This part is the lower half of a battery cell's negative pole. It takes current from inside the cell up through the lid. Heights run from the lid's top face, on the pole's axis.

The pole's aluminium top sits on it at +2.5 mm, on a face 20.4 mm across. At +1.3 mm it needs a downward face for a rubber seal, 17.6 mm across when free, which pushes up with an estimated 450 N. Below that it passes through a metal ring with a 15.6 mm bore, lined by the seal's rubber sleeve; leave that sleeve 0.8 mm of wall. A 1 mm copper connector plate lies flat under its end at -5.2 mm. A plastic collar with a 19.6 mm bore must catch its rim from below.

It carries 280 A, and 500 A for 30 s. Electrolyte wets it below the seal, at the graphite anode's potential. We need 1,000,000 a year.

Electrolyte at the anode's potential rules out aluminium, which would take up lithium there. The foot is therefore copper ETP, and the aluminium top is friction welded to it. The joint lies 1.2 mm above the sealing face, so only copper gets wet.

The shape is a flange on a stem with no undercut, which can be cold headed from wire.

The stem is 14 mm across, the most that leaves 0.8 mm of rubber in the 15.6 mm bore. Its section is 154 mm², so 500 A gives 500 / 154 = 3.2 A/mm². It runs 6.5 mm down from the flange and ends flat, so that the connector can be laser welded to it from below. A 0.3 mm edge radius leaves 13.4 mm of flat.

The flange is 20.4 mm across and 1.2 mm thick. It reaches 1.4 mm past the free seal all round and overlaps the collar's bore by 0.4 mm, which gives the plastic a ledge to hold. It is plain and round, so until the connector is welded only the collar's grip stops it turning.

The model, in build123d:

```python
"""Negative foot: both poles share one outline, cut here at the copper's top."""

from build123d import *

POLE_TOP = 5.4
LID = 2
PAD_H = 1
RECESS = 0.3  # coined under the lid; centres each retaining ring
RING = 2.5
RING_Z = PAD_H - LID + RECESS
GLAND = 2
FACE_D, EDGE_R = 19, 0.3
FLANGE_D, FLANGE_Z, FLANGE_TOP = 20.4, RING_Z + GLAND, 3.5
STEM_D = 14  # the connector is lap welded to its flat end by a spiral of 80 mm2
COPPER_TOP = 2.5  # only copper is wetted on the negative pole
TRAY = 1.2
TRAY_Z = -LID - 0.2
CUP_H = TRAY_Z - RING_Z + RING  # the lower insulator seats on the retaining rings, clear of the lid
RIM_H = 0.5  # a rim under the lower insulator, round each pole; only it can touch the connector, far from the weld
STEM_PROUD = 0.3  # beyond that rim, so that the connector seats on the stem for welding
LINK_Z = TRAY_Z - CUP_H - TRAY - RIM_H - STEM_PROUD


def make_positive_pole():
    with BuildPart() as post:
        for d, end in ((FLANGE_D, FLANGE_TOP), (FACE_D, POLE_TOP), (STEM_D, LINK_Z)):
            with BuildSketch(Plane.XY.offset(FLANGE_Z)):
                Circle(d / 2)
            extrude(amount=end - FLANGE_Z)
        rims = post.edges().filter_by(GeomType.CIRCLE).sort_by(Axis.Z)
        fillet([rims[0], rims[-1]], EDGE_R)
    return post.part


result = split(make_positive_pole(), Plane.XY.offset(COPPER_TOP), Keep.BOTTOM)
```
